This cap closes the rear of a small stepper motor and holds its rear bearing. Datum: the stator's rear face, z = 0, plus to the rear, and the motor axis.

- Stator: 42.3 mm square, 25 mm bore. The bearing must be true to that bore within 0.02 mm.
- Rotor, 24.84 mm across: can come to z = −1.45.
- Bearing: 16 mm outside, z 1.8 to 6.8, with a 0.7 mm spring washer behind it pressing 16 N.
- Windings: an octagonal ring, 28 to 38 mm across flats, up to z = 4.6.
- Circuit board: z 5.3 to 6.3, 20.6 mm wide at its inner edge, x = 13.2, and 16 mm wide where it leaves the frame, out to x = 28.2, with a plug socket on its stator side. Solder and peg heads reach z = 7.05 over x 16 to 22.5, y ±6.2. Plugging in must not bend it.
- Four M3 screws on a 31 mm square come through from behind.

Nothing may pass z = 10. Indoors, dry. 20,000 a year.

The cap has to set a bearing true to a bore and also shelter windings and a board, so I cast the shape and machine only the seats. It is die-cast A380, 9 mm long, painted black with the seats masked.

A 24.98 mm spigot enters the stator bore by 1.2 mm, short of the rotor. It is cut in one chucking with the 16.01 mm bearing pocket. The hub's shoulder stands back 0.25 mm, so that the rim seats on the stator. The pocket runs to z = 7.5, for bearing and washer, over a 1.5 mm floor.

The winding space is an octagon 38.5 mm across flats with 2° of draft. A notch 16.6 mm wide lets the socket out. Behind it a ledge 2.5 mm thick runs out to x = 26 and stops the board after 0.2 mm when someone presses on the plug. A channel 1 mm deep clears solder and pegs. The screw holes are countersunk to 6.3 mm, so no head stands out.

The part in CadQuery (millimetres):

```python
"""Rear cap."""

from math import cos, pi, radians, tan
import cadquery as cq

SLIP = 0.02  # spigots, H7/h6
H7 = 0.01
DRAFT, CORE_DRAFT, CAST_R = 1, 2, 0.6  # die castings: draft outside and inside, and inside corners
SMALL_EDGE = 0.2
M3_CLEAR = 3.4
CROSS_SINK = 6.3
FRAME, FRAME_CORNER, FRAME_R = 42.3, 3.8, 1.5
BOLT_SQUARE = 31
REAR_L = 9
REAR_EDGE_R = 0.5
CAP_FLOOR, CAP_POCKET, CAP_HOLE = 1.5, 19.25, 9  # the pocket is an octagon, by its apothem
HUB_D, HUB_SPIGOT, HUB_RELIEF, HUB_MOUTH, SEAT_DEPTH = 25.6, 1.2, 0.25, 2.5, 7.5
LEDGE_X, LEDGE_W, LEDGE_T = 26, 16, 2.5
NOTCH_W, CHANNEL_X, CHANNEL_L, CHANNEL_W = 16.6, 24.4, 9.4, 12.8  # room for the header, its solder tails and the pegs' heads
POLES = 8
STATOR_BORE = 25
MOTOR_BEARING = (5, 16, 5)  # 625


def square(width, corner, r):
    return cq.Sketch().rect(width, width).vertices().chamfer(corner).reset().vertices().fillet(r)


def octagon(apothem):
    return cq.Sketch().regularPolygon(apothem / cos(pi / POLES), POLES, 180 / POLES)


def cap(length):
    """The cap without ledge, notch and holes: the stator lies below z = 0, and the hub's spigot centres in its bore."""
    floor, seat = length - CAP_FLOOR, MOTOR_BEARING[1] + H7
    body = cq.Workplane("XY").placeSketch(square(FRAME, FRAME_CORNER, FRAME_R)).extrude(length, taper=DRAFT)
    pocket = (
        cq.Workplane("XY")
        .placeSketch(octagon(CAP_POCKET).vertices().fillet(FRAME_R))
        .extrude(floor, taper=CORE_DRAFT)
    )
    spigot_r = (STATOR_BORE - SLIP) / 2
    hub = (  # the hub's shoulder stands back, so that the rim seats on the stack
        cq.Workplane("XZ")
        .moveTo(0, -HUB_SPIGOT)
        .lineTo(spigot_r - SMALL_EDGE, -HUB_SPIGOT)
        .lineTo(spigot_r, SMALL_EDGE - HUB_SPIGOT)
        .lineTo(spigot_r, HUB_RELIEF)
        .lineTo(HUB_D / 2, HUB_RELIEF)
        .lineTo(HUB_D / 2 + (floor - HUB_RELIEF) * tan(radians(CORE_DRAFT)), floor)
        .lineTo(0, floor)
        .close()
        .revolve()
    )
    bearing_seat = (
        cq.Workplane("XZ")
        .moveTo(0, -HUB_SPIGOT)
        .lineTo(seat / 2 + HUB_MOUTH, -HUB_SPIGOT)
        .lineTo(seat / 2, HUB_MOUTH - HUB_SPIGOT)
        .lineTo(seat / 2, SEAT_DEPTH)
        .lineTo(0, SEAT_DEPTH)
        .close()
        .revolve()
    )
    return (
        body.cut(pocket)
        .union(hub)
        .edges(cq.selectors.BoxSelector((-FRAME, -FRAME, floor - 0.01), (FRAME, FRAME, floor + 0.01)))
        .fillet(CAST_R)
        .cut(bearing_seat)
    )


ledge_top, floor, sink = REAR_L - LEDGE_T, REAR_L - CAP_FLOOR, (CROSS_SINK - M3_CLEAR) / 2

# notch for the header
notch = cq.Workplane("XY", origin=(CAP_POCKET - 1, 0, 0)).box(
    LEDGE_X - CAP_POCKET, NOTCH_W, ledge_top, centered=(False, True, False)
)

# ledge behind the board
ledge = (
    cq.Workplane("XY", origin=((CAP_POCKET + LEDGE_X) / 2, 0, ledge_top))
    .placeSketch(cq.Sketch().rect(LEDGE_X - CAP_POCKET, LEDGE_W).vertices().fillet(1))
    .extrude(LEDGE_T, taper=DRAFT)
)

# channel behind the solder tails
channel = (
    cq.Workplane("XY", origin=(CHANNEL_X - CHANNEL_L / 2, 0, ledge_top))
    .rect(CHANNEL_L, CHANNEL_W)
    .extrude(floor - ledge_top)
    .edges("|Z")
    .fillet(1)
)

# cored holes and countersinks for the tie screws
screw_hole = (
    cq.Workplane("XZ")
    .lineTo(M3_CLEAR / 2 + 0.1, 0)
    .lineTo(M3_CLEAR / 2, REAR_L - sink)
    .lineTo(CROSS_SINK / 2, REAR_L)
    .lineTo(0, REAR_L)
    .close()
    .revolve()
    .val()
)
screw_holes = (
    cq.Workplane("XY")
    .rarray(BOLT_SQUARE, BOLT_SQUARE, 2, 2)
    .eachpoint(lambda loc: screw_hole.moved(loc), True)
)

result = (
    cap(REAR_L)
    .cut(notch)
    .union(ledge)
    .faces(">Z")
    .edges()
    .fillet(REAR_EDGE_R)
    .cut(channel)
    .faces(">Z")
    .workplane(origin=(0, 0, 0))
    .hole(CAP_HOLE)
    .cut(screw_holes)
)
```
